Supply terminals in the lower half of a cabinet stay live when the breaker is off. An insulating floor, in two halves, must shut them off from the space above. This is the front half; 1,200 a year.

Datum: the cabinet's middle (x), the outside of its back (y, forward) and its lower edge (z).

- The rear half ends at y 242.5. The lower cover's inside is at y 452.5, up to its top edge at z 804.
- Side ledges have their undersides at z 810 and reach in to x ±334.5 from walls at ±379.5. M5 nuts are at x ±345, y 268.5 and 413.5.
- The cabinet's front opening is 713 wide, between upright lips at x ±356.5.
- Live parts below end at z 803.
- Three copper tangs pass through at x -221, -106 and 9: each 75 wide, from y 243 to 255.
- A rain apron dips into the front edge from x -302 to 112, back to y 446.
- An upright sheet at x -35 to -32 ends at z 806 and may prop the floor.
- It must withstand stray arc gas and a dropped tool.

GPO-3 glass polyester insulates, resists tracking and is stiff in a plain sheet. I rout it from 4 mm laminate, because 1,200 a year don't need a die.

The sheet is 710 wide and 207.5 deep, and passes the front opening with 1.5 mm to spare at each side. It lies under the ledges, from z 806 to 810, and overlaps each by 20.5 mm, so the gaps to the walls are closed. Four 6.6 mm holes give the M5 screws room to find their nuts. The screws go in from below, out of reach of anyone above. The upright sheet props the long span near its middle.

Its rear edge meets the other half just behind the tangs. Three notches, 77 wide and 13.5 deep, leave 1 mm at the sides and front of each tang, so the sheet slides in from the front with the breaker in place. A front notch, 426 wide and 6 deep, clears the apron; the 8.5 mm left to the cover there is too narrow for a finger.

CAD program (build123d, mm):

```python
"""Front line barrier."""

from functools import cache
from build123d import *

APRON_X = (-302, 112)
M6_HOLE = 6.6
BREAKER_X = -106
RAIL_Y = -202
BACK_SHEET = 1
CASE_BACK = -20
BREAKER_Y = RAIL_Y - BACK_SHEET + CASE_BACK
POLE_PITCH = 115
POLES = (-POLE_PITCH, 0, POLE_PITCH)
TERMINAL_W = 75
TERMINAL_T = 12
TERMINAL_Z = 20
TERMINAL_TOP = TERMINAL_Z + TERMINAL_T
DECK_T = 4
DECK_W = 710
DECK_Y = (-3, BREAKER_Y - TERMINAL_Z + 0.5, -450)
DECK_PLAY = 1
APRON_ROOM = 6
LEDGE_Y = (-5, -432)
DECK_SCREW_X = 345
LEDGE_NUTS = (-195, -50, 50, 195)


def patch(xs, ys, r=0):
    """A rectangle between two pairs of limits."""
    with BuildSketch() as sketch:
        with Locations((sum(xs) / 2, sum(ys) / 2)):
            Rectangle(abs(xs[1] - xs[0]), abs(ys[1] - ys[0]))
        if r:
            fillet(sketch.vertices(), r)
    return sketch.sketch


def circles(d, points=((0, 0),)):
    with BuildSketch() as sketch:
        with Locations(*points):
            Circle(d / 2)
    return sketch.sketch


def about(size, middle=0):
    return middle - size / 2, middle + size / 2


def along(axis, sketch, limits, mode=Mode.ADD):
    """Extrudes a sketch between two limits. Along X it lies in (Y, Z), along Y in (X, Z), along Z in (X, Y)."""
    low, high = sorted(limits)
    plane = {"X": Plane.YZ.offset(low), "Y": Plane.XZ.offset(-high), "Z": Plane.XY.offset(low)}[axis]
    extrude(plane * sketch, high - low, dir=plane.z_dir, mode=mode)


def cut(axis, sketch, limits):
    along(axis, sketch, limits, Mode.SUBTRACT)


LEDGE_MIDDLE = sum(LEDGE_Y) / 2
DECK_SCREWS = [[(s * DECK_SCREW_X, LEDGE_MIDDLE + y) for s in (-1, 1) for y in half] for half in (LEDGE_NUTS[2:], LEDGE_NUTS[:2])]


def line_barrier(half):
    """Two sheets shut the service terminals, which stay live, off from the load section (UL 67, NEC 230.62(C))."""
    along("Z", patch(about(DECK_W), DECK_Y[half:half + 2], 2), (0, DECK_T))
    cut("Z", circles(M6_HOLE, DECK_SCREWS[half]), (0, DECK_T))


@cache
def make_front_line_barrier():
    """Notched for the tangs and the rain apron. Y runs toward the back here, so the brief's y takes a minus sign; Z starts at the sheet's underside, the brief's z 806."""
    with BuildPart() as sheet:
        line_barrier(1)
        for x in POLES:
            cut("Z", patch(about(TERMINAL_W + 2 * DECK_PLAY, BREAKER_X + x), (BREAKER_Y - TERMINAL_TOP - DECK_PLAY, BREAKER_Y), 3), (0, DECK_T))
        cut("Z", patch((APRON_X[0] - APRON_ROOM, APRON_X[1] + APRON_ROOM), about(2 * APRON_ROOM, DECK_Y[2]), 3), (0, DECK_T))
    return sheet.part


result = make_front_line_barrier()
```
